The battery of an indoor robot lies on a flat steel bottom plate and is changed from behind. This part holds it down, sideways and at the front; a separate padded stop closes the rear.

Datum: the middle of the pack, on the plate's top; y runs to the rear.

- Pack: 120 wide, 260 long, 76 high, 4.4 kg. Its socket is in the rear end.
- It slides in and out toward the rear without loosening this part.
- The plate has M4 threads at x ±72, y ±75. Beyond x ±82 it is partly cut away for the wheels.
- A plate with electronics lies 95 mm above the bottom plate.
- The pack must stay in place in any attitude, also if the robot falls over. Its weight is 43 N in any direction; braking asks for less. A fall asks for more: the robot is 1.21 m tall and lands turning at about √(3 × 9.81 / 1.21) = 4.9 rad/s, so the pack, with its middle 0.154 m above the floor, strikes the guard's tab or a wall at up to 0.8 m/s, with 1.4 J. In a fall on the front its middle is also 0.37 m behind the edge over which the robot turns, so it strikes the roof at up to 4.9 × 0.37 = 1.8 m/s, with 7.1 J.
- Dry, indoors. 200 a year.

A tunnel does all three jobs in one piece: its walls guide the pack, its roof holds it down, and a tab at the front stops it. It is laser-cut and bent from 1.5 mm DC01 and powder-coated, which needs no tooling for 200 a year.

Inside it measures 121 x 77.5 mm, so the pack has 0.5 mm at each side and 1.5 above, and slides without force. The tunnel is 180 long, not 260: it guides the pack's middle and leaves the rear end free to grip.

A strip of the roof, 100 wide, runs on to the pack's front end and turns down by 20 mm. With the full 43 N at its lower edge it has 43 × 20 / 37.5 mm³ = 23 MPa. A fall on the robot's front bends it for good: at a yield of 140 MPa it gives way at 140 × 100 × 1.5² / 4 = 7900 N mm, or 390 N at the edge, and takes up the 1.4 J in 1.4 / 7.9 = 0.18 rad. That is 10°, or 4 mm at the edge, so it still holds the pack, but the guard must be replaced after such a fall.

Flanges of 20 mm reach x ±80.5, just inside the plate's cut-outs, and take the four screws. In a fall on the front the pack pulls roof and walls up, and the flanges bend for good at each screw and at the wall's foot, 10 mm apart. With about 30 mm of flange at work per screw, these eight bends resist with 8 × 140 × 30 × 1.5² / 4 = 18900 N mm and take up the 7.1 J in 7.1 / 18.9 = 0.38 rad. The roof rises by 4 mm and still holds the pack; the pull of 18900 / 10 = 1890 N is little for four M4 screws, even if prying doubles it. The outside height of 79 leaves 16 mm under the electronics.

CAD program (FreeCAD, mm):

```python
"""Battery guard. A tunnel with a tab at its front end; the pack slides in from the rear."""

import math

import FreeCAD as App
import Part
from FreeCAD import Vector

FRAME = 1.5
PLATE_Z = 112
PLATE_T = 4
BATTERY = (120, 260, 76)
BATTERY_PLAY = 0.5
BATTERY_HEADROOM = 1.5
COVER_LENGTH, COVER_FLANGE, COVER_TAB, COVER_SCREWS = 180, 20, (100, 20), (144, 150)
CLEAR = {3: 3.4, 4: 4.5, 5: 5.5, 6: 6.6, 10: 10.5, 12: 13}
PLATE_TOP = PLATE_Z + PLATE_T
COVER_Z = PLATE_TOP + BATTERY[2] + BATTERY_HEADROOM
SIDES = (-1, 1)


def grid(across, along, x=0, y=0):
    """The corners of a rectangle about x, y; two points if one side is 0."""
    return sorted({(x + i * across / 2, y + k * along / 2) for i in SIDES for k in SIDES})


def bent(points, normal, t):
    """Section of a sheet with square bends: the points run along one face, and the metal lies to their left, seen against the normal. The inside radius is t."""
    ways = [(b - a).normalize() for a, b in zip(points, points[1:])]
    lefts = [normal.cross(way) for way in ways]
    mitres = [lefts[0], *(a + b for a, b in zip(lefts, lefts[1:])), lefts[-1]]
    behind = [p + m * t for p, m in zip(points, mitres)]

    # Radii at the corners of both faces; the ends stay sharp
    left_turns = [a.cross(b).dot(normal) > 0 for a, b in zip(ways, ways[1:])]
    front_radii = [0, *(2 * t if left else t for left in left_turns), 0]
    behind_radii = [0, *(t if left else 2 * t for left in left_turns), 0]
    corners = points + behind[::-1]
    radii = front_radii + behind_radii[::-1]

    arcs, starts, ends = [], [], []
    for i, (p, r) in enumerate(zip(corners, radii)):
        u = (corners[i - 1] - p).normalize()
        v = (corners[(i + 1) % len(corners)] - p).normalize()
        starts.append(p + u * r)
        ends.append(p + v * r)
        middle = p + (u + v) * (r * (1 - math.sqrt(0.5)))
        arcs.append(Part.Arc(starts[-1], middle, ends[-1]).toShape() if r else None)

    edges = []
    for i, arc in enumerate(arcs):
        edges.append(Part.LineSegment(ends[i - 1], starts[i]).toShape())
        if arc:
            edges.append(arc)
    return Part.Face(Part.Wire(edges))


x, y, top = BATTERY[0] / 2 + BATTERY_PLAY, BATTERY[1] / 2, COVER_Z - PLATE_TOP

profile = [(-x - COVER_FLANGE, 0), (-x, 0), (-x, top), (x, top), (x, 0), (x + COVER_FLANGE, 0)]
section = bent([Vector(a, COVER_LENGTH / 2, b) for a, b in profile], Vector(0, -1, 0), FRAME)
tunnel = section.extrude(Vector(0, -COVER_LENGTH, 0))

profile = [(-y, top - COVER_TAB[1]), (-y, top), (0, top)]
section = bent([Vector(-COVER_TAB[0] / 2, a, b) for a, b in profile], Vector(1, 0, 0), FRAME)
tab = section.extrude(Vector(COVER_TAB[0], 0, 0))

guard = tunnel.fuse(tab).removeSplitter()
holes = [Part.makeCylinder(CLEAR[4] / 2, FRAME + 2, Vector(a, b, -1)) for a, b in grid(*COVER_SCREWS)]
guard = guard.cut(holes)

result = guard
Part.show(result)
```
